A pipe camera's head turns between two arms of a round barrel. The arms' outer sides are flat, 22.5 mm from the barrel's axis, and hold gears or wires that need a watertight lid.

From the head's axis, on the flat:
- Gears: 20 mm wide, at 0, 19 and 38 mm back, up to 2.8 mm high. A 0.45 mm sliding pad, stuck to our part, limits the turning shaft at 0.
- Screw heads: 5.7 mm wide, at 64.5 and 71.5 mm back; they must lie inside the seal.
- O-ring groove: in the arm, round all this, between 10.6 and 12.2 mm from the centreline; its round ends reach 12.2 mm forward and 76.9 mm back.
- M2 threads: 14 mm to each side, at 1 mm forward, 52 and 70 mm back.
- Space: 13 mm forward to 78 mm back. The barrel is 58 mm in diameter and narrows forward of the head's axis.
- Pressure: 1 bar, from either side.
- Quantity: 120 a year.

The lid completes the round barrel: its back follows the 58 mm diameter and the narrowing nose, so little stands out in the pipe. It is milled from flat bar, the back with a ball mill.

Inside is one long pocket, 20.6 mm wide, that clears the gears by 0.3 mm and takes in the screw heads behind them. It is 3.3 mm deep: 2.8 mm for the shaft's end, 0.45 for the pad and 0.05 of play.

The roof is 3.2 mm thick along most of the middle but only 1.3 mm at the pocket's long edges. There, 1 bar over the 20.6 mm span gives about 13 MPa, little for 6061-T6. Over the sealed area the gas lifts with some 190 N, or 32 N on each of six M2 screws.

The flat rim closes the O-ring's groove. The screws sit in 4.2 mm counterbores with 1.4 mm of metal under their heads. A shallow panel is milled into the back.

CAD program (CadQuery, mm):

```python
"""Arm cover. z runs forward along the barrel's axis, y outward from it; the head's axis is at z = 127, the arm's flat at y = 22.5."""

from math import sqrt
import cadquery as cq

BARREL_D, BARREL_AT, TIP_AT, TIP_D = 58, 41.5, 152, 40
PAN_AT = 127
ARM_FLAT, ARM_COVER_SPAN, GEAR_ROOF, ARM_PANEL = 22.5, (49, 140), 25.8, (3.5, 74, 96, 28.3)  # panel: half width, from, to and floor
GEAR_ROOM = (10.3, 52)
ARM_SCREWS, ARM_SEAT = [(z, s * 14) for s in (1, -1) for z in (57, 75, 128)], 23.9
CLEARANCE = {1.6: 1.8, 2: 2.2, 3: 3.4, 4: 4.5, 5: 5.5, 6: 6.6}


def barrel_blank():
    r, drop = BARREL_D / 2, (BARREL_D - TIP_D) / 2
    nose = ((TIP_AT - PAN_AT) ** 2 + drop ** 2) / 2 / drop
    return (
        cq.Workplane("XZ")
        .moveTo(0, BARREL_AT)
        .lineTo(r, BARREL_AT)
        .lineTo(r, PAN_AT)
        .threePointArc((r - nose + sqrt(nose ** 2 - 12 ** 2), PAN_AT + 12), (TIP_D / 2, TIP_AT))
        .lineTo(0, TIP_AT)
        .close()
        .revolve(360, (0, 0), (0, 1))
    )


def gear_room():
    r, start = GEAR_ROOM
    end = PAN_AT + r
    return (
        cq.Workplane("ZX", origin=(0, ARM_FLAT, 0))
        .center((start + end) / 2, 0)
        .slot2D(end - start, 2 * r)
        .extrude(GEAR_ROOF - ARM_FLAT)
    )


def arm_outline():
    start, end = ARM_COVER_SPAN[0] + 0.1, ARM_COVER_SPAN[1] - 0.1
    return [(start, 17.2), (129, 17.2), (end, 13.5), (end, -13.5), (129, -17.2), (start, -17.2)]


arm = cq.Workplane("ZX", origin=(0, ARM_FLAT, 0)).polyline(arm_outline()).close().extrude(30 - ARM_FLAT)

half, start, end, floor = ARM_PANEL
panel = (
    cq.Workplane("ZX", origin=(0, floor, 0))
    .center((start + end) / 2, 0)
    .rect(end - start, 2 * half)
    .extrude(30 - floor)
    .edges("|Y")
    .fillet(1.6)
)

cover = barrel_blank().intersect(arm).cut(gear_room()).cut(panel)
cover = (
    cover.copyWorkplane(cq.Workplane("ZX", origin=(0, 30, 0)))
    .pushPoints(ARM_SCREWS)
    .cboreHole(CLEARANCE[2], 4.2, 30 - ARM_SEAT, 8)
)

result = cover
```
